Springs in this housing help a robot's shoulder lift its arm. The housing swings on two pins between two arms of the turret. Datum: the pins' axis, with x toward the rod.

The pins are 40 across and run in flanged bushes, 44 outside, 24 long behind a 2 mm flange. The pins' shoulders stand 153.5 either side of the middle, and the turret's arms 156.

At x 320 a front plate closes the housing with four M16 screws at ±104, ±104. The springs push it off with up to 19 kN. The outermost spring is 236 across. Behind the springs runs a piston, 232 across, but stepped down to 220 over its last 6; its rear comes to x −122 and its screw head, 30 across, to x −138. A sheet lid, 146 across and 4 thick, closes the rear with four M6 screws on a circle of 124. Above it, an M8 plug shuts a grease hole into the springs' cavity.

Nothing may pass x −170, where the robot's tail would grow. The air holds grit and sparks. Make 1,000 a year.

The can is a tension member: the front plate pulls it forward, and the two pins hold it back. I cast it in ductile iron with a cored bore of 246, which leaves 5 round the outer spring.

The wall is 10 thick. Its section is π × 256 × 10 = 8,040 mm², so 19 kN gives only 2.4 MPa. Sound casting sets the wall, not strength.

Toward the front the round body grows into a four-cornered flange, which puts metal under the M16 screws and nowhere else. At the sides, bosses carry the bushes. Their faces stand at 151, so with the 2 mm bush flanges the can has 0.5 of play against each pin shoulder.

The cavity ends at x −126, 4 behind the piston. A rear opening of 96 takes the screw's head and supports the core in the mould. The lid's seat is at x −144; the lid adds 4 and its screw heads 6, so all ends at x −154, 16 inside the tail limit. Front face, boss faces and bush seats are machined.

The part in FreeCAD (millimetres):

```python
"""Balancer can."""

import math
import FreeCAD as App
import Part
from FreeCAD import Vector

STOCK = 3  # on cast faces that are machined
LEAD_IN = 0.5
PITCH = {6: 1, 8: 1.25, 16: 2}
DRILL_POINT = 140


def polar(r, angle):
    return r * math.cos(math.radians(angle)), r * math.sin(math.radians(angle))


def ring(d, count, start=0):
    return [polar(d / 2, start + 360 * k / count) for k in range(count)]


def grid(us, vs):
    return [(u, v) for u in us for v in vs]


def outline(corners, origin, x_dir, y_dir):
    """A wire through corners (u, v) or (u, v, radius)."""
    points, runs = [origin + x_dir * c[0] + y_dir * c[1] for c in corners], []
    for k, (p, c) in enumerate(zip(points, corners)):
        if len(c) > 2:
            a, b = (points[k - 1] - p).normalize(), (points[(k + 1) % len(points)] - p).normalize()
            half = math.acos(a.dot(b)) / 2
            reach = c[2] / math.tan(half)
            middle = (a + b).normalize() * (c[2] / math.sin(half) - c[2])
            runs.append([p + a * reach, p + middle, p + b * reach])
        else:
            runs.append([p])
    edges = []
    for run, after in zip(runs, runs[1:] + runs[:1]):
        if len(run) == 3:
            edges.append(Part.Arc(*run).toShape())
        edges.append(Part.LineSegment(run[-1], after[0]).toShape())
    return Part.Wire(edges)


def barrel(axis, profile, base=Vector(0, 0, 0)):
    """Revolves a profile of (radius, level) or (radius, level, corner radius)."""
    face = Part.Face(outline(profile, base, Vector(0, 0, -1), axis))
    return face.revolve(base, axis, 360)


def pad(side, root, top, d, base=Vector(0, 0, 0)):
    """A round cast boss with 5 degrees of draft."""
    height = top - root
    return Part.makeCone(d / 2 + height * math.tan(math.radians(5)), d / 2, height, base + side * root, side)


def drill(side, level, at, d, depth, thread):
    wide, deep = thread
    r = d / 2
    tip = depth + r / math.tan(math.radians(DRILL_POINT / 2))
    profile = [(0, 0), (wide / 2, 0), (wide / 2, -deep), (r, -deep), (r, -depth), (0, -tip)]
    return [barrel(side, profile, Vector(level, u, v)) for u, v in at]


def tapped(side, level, at, size, depth):
    return drill(side, level, at, size - PITCH[size], depth + 3 * PITCH[size], (size, depth))


def grease_way(side, level, at, depth):
    """A hole into a greased cavity: M8 for a plug."""
    size = 8
    return drill(side, level, [at], size - PITCH[size], depth, (size, size + 6))


FRONT, REAR = Vector(1, 0, 0), Vector(-1, 0, 0)
TRUNNION_SIDES = [Vector(0, 1, 0), Vector(0, -1, 0)]

CAN_R, CAN_BORE, CAN_REAR, CAN_FRONT, CAN_BOSS, CAN_PLUG = 133, 246, -144, 320, 151, (0, 96)
CAN_FLANGE = [(*polar(r, 90 * k + angle), corner) for k in range(4) for r, angle, corner in ((145, 0, 300), (180, 45, 24))]
CAN_BOLTS = grid([-104, 104], [-104, 104])
CAN_LID_BOLTS = ring(124, 4, 45)
BUSH_D = 44


def can_skin():
    body = barrel(FRONT, [(0, CAN_REAR), (76, CAN_REAR), (80, CAN_REAR + 4), (CAN_R, CAN_REAR + 8, 36), (CAN_R, 300), (0, 300)])
    sections = [(235, [(*p, 120) for p in ring(278, 8)]), (285, CAN_FLANGE), (CAN_FRONT + STOCK, CAN_FLANGE)]
    flange = Part.makeLoft([outline(corners, Vector(x, 0, 0), Vector(0, 1, 0), Vector(0, 0, 1)) for x, corners in sections], True, True)
    skin = body.fuse(flange)
    skin = skin.fuse(pad(REAR, -CAN_REAR - 14, -CAN_REAR, 26, Vector(0, *CAN_PLUG)))
    for side in TRUNNION_SIDES:
        skin = skin.fuse(pad(side, 110, CAN_BOSS + STOCK, 84))
    return skin.removeSplitter()


def can_room():
    return barrel(FRONT, [(0, CAN_REAR - 30), (48, CAN_REAR - 30), (48, CAN_REAR + 18), (CAN_BORE / 2, CAN_REAR + 18, 16), (CAN_BORE / 2, CAN_FRONT + 30), (0, CAN_FRONT + 30)])


def can_cuts():
    # front face
    cuts = [Part.makeCylinder(380 / 2, STOCK, Vector(CAN_FRONT, 0, 0), FRONT)]
    # front plate
    cuts += tapped(FRONT, CAN_FRONT, CAN_BOLTS, 16, 28)
    # lid
    cuts += tapped(REAR, CAN_REAR, CAN_LID_BOLTS, 6, 20)
    # grease plug
    cuts += grease_way(REAR, CAN_REAR, CAN_PLUG, 22)
    for side in TRUNNION_SIDES:
        # trunnion face
        cuts.append(Part.makeCylinder(100 / 2, STOCK, side * CAN_BOSS, side))
        # trunnion bush
        r, floor = BUSH_D / 2, CAN_BOSS - 24.5
        cuts.append(barrel(side, [(0, floor), (r, floor), (r, CAN_BOSS - LEAD_IN), (r + LEAD_IN, CAN_BOSS), (0, CAN_BOSS)]))
    return cuts


casting = can_skin().cut(can_room())
for cut in can_cuts():
    casting = casting.cut(cut)

result = casting.removeSplitter()
Part.show(result)
```
